This part covers the right hip's pitch servo on a humanoid and swings with the thigh, 80° forward and 30° back.

Datum: the servo's axis at the middle of its length.

- The case is 54 mm square; its outer end is at 55 mm. Front and rear faces have M4 threads, 7.5 mm deep, 18 and 40 mm to either side of the middle, 17 mm above and below the axis.
- A bearing housing starts 51 mm inward.
- Two plugs enter the rear face 44 mm outward.
- A cable clip goes on the rear, over the thread 18 mm inward and 17 mm up.
- A plate that turns with the waist lies 52 mm above the axis. Its bearing hangs lower: a cap 49 mm above the axis, from 37 mm inward, and a collar 47 mm above it, from 49 mm inward.
- Outward limit: 65 mm.
- At front and rear, the inner edge should be hidden to 95 mm below the axis. The moving yoke there is 62 mm wide.

One robot has one; five robots are built a year.

What lies overhead sets the section. The cover is 70 mm deep and rises 37 mm above the axis, with corners of 13 mm outside and 12 mm inside. Its corner then sweeps a radius of 45.6 mm and passes the plate by more than 6 mm, the bearing's cap by 3.4 mm and the collar by 1.4 mm. The screw holes let the cover sit 0.25 mm high, which leaves 1.2 mm for print and paint. Corners of 11 mm would sweep 46.4 mm and pass the collar by only 0.6 mm: too little, since print and paint can take what the screw holes leave.

I print it in PA12 and paint it, since five a year justify no mould. Walls are 2 mm, and 2.4 mm in the upper corners; the outer end has 2.6 mm at the top and 3.5 mm at the foot, under a roof of up to 9 mm. The inner end stays open and stops at 50.5 mm, just short of the bearing housing. From there two tails, front and rear, run down to 104 mm. They are thickened to 7 mm so that they don't flap, and lie outside the yoke.

Four M4 x 10 screws hold it through solid bosses. The rear pair sits inward, because a window for the plugs takes the outward place; the front pair sits outward. A fifth boss backs the cable clip, so its screw doesn't bend the wall.

The model, in CadQuery:

```python
"""Right hip cover."""

import cadquery as cq

CLEAR = {2.5: 2.9, 3: 3.4, 4: 4.5, 5: 5.5}  # ISO 273 medium
HEAD_ROOM = {3: 6.5, 4: 8, 5: 10}  # ISO 4762 heads
LEAD_IN = 0.5
WALL = 2  # printed covers
BIG = 27
ACROSS = 17
NEAR = 18
FAR = 40
BOSS_END = -55
BIG_SOCKET = -44
HIP_COVER_W, HIP_COVER_TOP, HIP_COVER_IN, HIP_COVER_OUT, HIP_COVER_TIP = 35, 37, -50.5, 58, -104
BOTH = (1, -1)


def outline(*corners):
    """A sketch through corners (u, v, radius)."""
    points = [c[:2] for c in corners]
    sketch = cq.Sketch().polygon(points + points[:1])
    for u, v, radius in corners:
        sketch = sketch.reset().vertices(cq.selectors.NearestToPointSelector((u, v, 0))).fillet(radius)
    return sketch.reset()


def block(xs, ys, zs, axis, radius):
    """A box between pairs of limits, its edges along an axis rounded."""
    (x0, x1), (y0, y1), (z0, z1) = sorted(xs), sorted(ys), sorted(zs)
    return (
        cq.Workplane("XY")
        .box(x1 - x0, y1 - y0, z1 - z0, centered=False)
        .edges("|" + axis)
        .fillet(radius)
        .translate((x0, y0, z0))
    )


def rods(spots, diameter, a, b):
    """Cylinders along Y from a to b, at spots (x, z)."""
    return cq.Workplane("XZ", origin=(0, a, 0)).pushPoints(spots).circle(diameter / 2).extrude(a - b)


side = -1

rim, room = -BIG + LEAD_IN, HIP_COVER_W - WALL
corners = [(HIP_COVER_IN, HIP_COVER_TOP, 3), (HIP_COVER_IN, HIP_COVER_TIP, 2), (-42, HIP_COVER_TIP, 4), (-34, -50, 40), (-26, rim, 5), (HIP_COVER_OUT + 1, rim, 1), (HIP_COVER_OUT, HIP_COVER_TOP, 10)]
part = (
    cq.Workplane("XZ")
    .placeSketch(outline(*[(side * x, z, r) for x, z, r in corners[::side]]))
    .extrude(HIP_COVER_W, both=True)
    .intersect(block((-70, 70), (-HIP_COVER_W, HIP_COVER_W), (-130, HIP_COVER_TOP), "X", 13))  # these corners swing past the waist bearing's collar
    .cut(block((-side * 70, side * 49), (-room, room), (-130, HIP_COVER_TOP - WALL), "X", 12))
    .cut(block((side * 48, side * (LEAD_IN - BOSS_END)), (-room, room), (-130, BIG + 1), "X", 6))
)
for s in BOTH:
    spots = [(-s * side * FAR, k * ACROSS) for k in BOTH]
    part = (
        part
        .union(block((side * (HIP_COVER_IN + 1), -side * 42), (s * (BIG + 1), s * (room + 1)), (HIP_COVER_TIP + 3, BIG), "Y", 2))  # stiffens the tail
        .union(rods(spots, 14, s * BIG, s * (room + 1)))
        .cut(rods(spots, CLEAR[4], s * HIP_COVER_W, s * BIG))
        .cut(rods(spots, HEAD_ROOM[4], s * HIP_COVER_W, s * (HIP_COVER_W - 4)))
    )

clip = [(-side * NEAR, ACROSS)]
part = (
    part
    .cut(block((side * (-BIG_SOCKET - 9), side * (-BIG_SOCKET + 9)), (BIG, HIP_COVER_W), (-18, 18), "Y", 3))
    .union(rods(clip, 10, BIG, room + 1))  # under the loom's clip
    .cut(rods(clip, CLEAR[4], BIG, HIP_COVER_W))
)

result = part
```
